Design a lifting propeller that turns clockwise, seen from above, for a small inspection drone. Two go on each craft, so 600 a year, plus plenty of spares, since crews break them against pipes.

It must lift 0.88 N at 26,000 rpm on no more than 8.2 mN m, so that four lift 2.1 times the craft's 170 g. It turns inside an opening of 39.5 mm radius in the frame, and I want about 2 mm of air at the tips.

The seat is the flat top of a 14 mm motor. A 1.5 mm pin stands up 2.8 mm on the axis, and two M2 threads, 2.3 mm deep, lie 5 mm apart across it. The screws are M2 x 7 and must not bottom. Balance matters at this speed, so the blades must all come out alike.

With spares, the numbers justify a mould, and a tough nylon, PA6, suits blades that hit things. The blades do not overlap in plan, so a plain two-part tool can open along the axis.

Three blades reach a radius of 37.4 mm, which leaves 2.1 mm to the frame. Their angle falls from 30 degrees at the root to 10 at the tip, so the pitch stays between about 41 and 48 mm from a radius of 15 mm outward. They are widest, 9.2 mm in plan, at 20.8 mm. Thickness, measured along the axis, runs from 1.4 mm down to 0.8; square to the blade, the root is 1.2 mm thick. The edges are bevelled to a 0.2 mm land.

The hub is 11.4 mm across and 4.9 mm high, so the screws enter 2.1 mm of the 2.3 available. Pockets above and below leave walls of about 1.1 mm and a web for the screws. The pin's hole is blind, 3.8 mm deep. That leaves solid material on the axis for the gate, so the melt runs equally far to all three blades. They do not fill quite alike, though: the web points at one blade, and the other two fill across the 1.1 mm floor between the pockets. The first mouldings must therefore be checked for balance, and the mould corrected if one blade comes out heavier, before any are flown.

The model, in CadQuery:

```python
"""Propeller CW."""

import math
import cadquery as cq

M2_CLEAR = 2.2
PILOT_D = 1.5
HUB_D, HUB_H, HUB_WALL, RECESS_H, PROP_SCREW_PITCH = 11.4, 4.9, 1.1, 1.1, 5
BLADES, BLADE_EDGE, BLADE_BEVEL, BLADE_LAND = 3, 0.7, 0.25, 0.2  # the edges are as thin as the melt fills
BLADE = [(4.3, -2.9, 2.9, 2.4, 30, 1.4), (9.8, -3.9, 3.7, 2.5, 28, 1.3), (15.3, -4.5, 4.3, 2.6, 24, 1.2), (20.8, -4.7, 4.5, 2.6, 20, 1.1),
         (26.3, -4.4, 4.2, 2.6, 16, 1), (31.8, -3.7, 3.5, 2.6, 13, 0.9), (37.3, -2.3, 2.3, 2.6, 10, 0.8)]

PROP_HOLES = [(-PROP_SCREW_PITCH / 2, 0), (PROP_SCREW_PITCH / 2, 0)]


def chord_point(row, y, hand, lift=0.0):
    """A point on or over the chord of a blade's section; hand is 1 for anticlockwise and -1 for clockwise."""
    _, _, _, height, angle, _ = row
    return (hand * y, height + y * math.tan(math.radians(angle)) + lift)


def blade_section(row, hand):
    """A cambered section whose two edges are bevelled to a narrow land."""
    radius, trailing, leading, _, _, thickness = row
    start, span = trailing + BLADE_BEVEL, leading - trailing - 2 * BLADE_BEVEL
    camber = [(0, 0), (0.25, 0.6), (0.5, 0.95), (0.75, 0.9), (1, 0)]
    back, face = ([chord_point(row, start + u * span, hand, side * (BLADE_EDGE / 2 + share * rise * (thickness - BLADE_EDGE))) for u, rise in camber]
                  for side, share in ((1, 0.9), (-1, 0.1)))
    nose, tail = ([chord_point(row, y, hand, side * BLADE_LAND / 2) for side in (1, -1)] for y in (leading, trailing))
    return (
        cq.Workplane("YZ", origin=(radius, 0, 0))
        .spline(back)
        .lineTo(*nose[0])
        .lineTo(*nose[1])
        .lineTo(*face[-1])
        .spline(face[::-1])
        .lineTo(*tail[1])
        .lineTo(*tail[0])
        .close()
        .val()
    )


def hub_pockets(depth):
    """Two pockets, either side of the web that carries the screws."""
    rim, web, lean = HUB_D / 2 - HUB_WALL, M2_CLEAR / 2 + 0.7, 0.1
    bosses = (
        cq.Workplane("YZ")
        .polyline([(-web, 0), (web, 0), (web + lean, depth), (-web - lean, depth)])
        .close()
        .extrude(HUB_D, both=True)
    )
    return (
        cq.Workplane(obj=cq.Solid.makeCone(rim, rim - lean, depth))
        .cut(bosses)
        .edges("not(<Z or >Z)")
        .fillet(0.5)
    )


def hub_cores():
    """The deeper pockets under the hub"""
    return hub_pockets(HUB_H - RECESS_H - HUB_WALL)


hand = -1

cores, recesses = hub_cores(), hub_pockets(RECESS_H)
blade = cq.Workplane(obj=cq.Solid.makeLoft([blade_section(row, hand) for row in BLADE]))

prop = cq.Workplane(obj=cq.Solid.makeCone(HUB_D / 2, HUB_D / 2 - 0.05, HUB_H))
for i in range(BLADES):
    prop = prop.union(blade.rotate((0, 0, 0), (0, 0, 1), i * 360 / BLADES))

pilot = cq.Workplane("XY").circle(PILOT_D / 2 + 0.01).extrude(HUB_H - HUB_WALL)
screws = cq.Workplane("XY").pushPoints(PROP_HOLES).circle(M2_CLEAR / 2).extrude(HUB_H)

result = (
    prop
    .cut(recesses.rotate((0, 0, 0), (1, 0, 0), 180).translate((0, 0, HUB_H)))
    .cut(cores)
    .cut(pilot)
    .cut(screws)
)
```
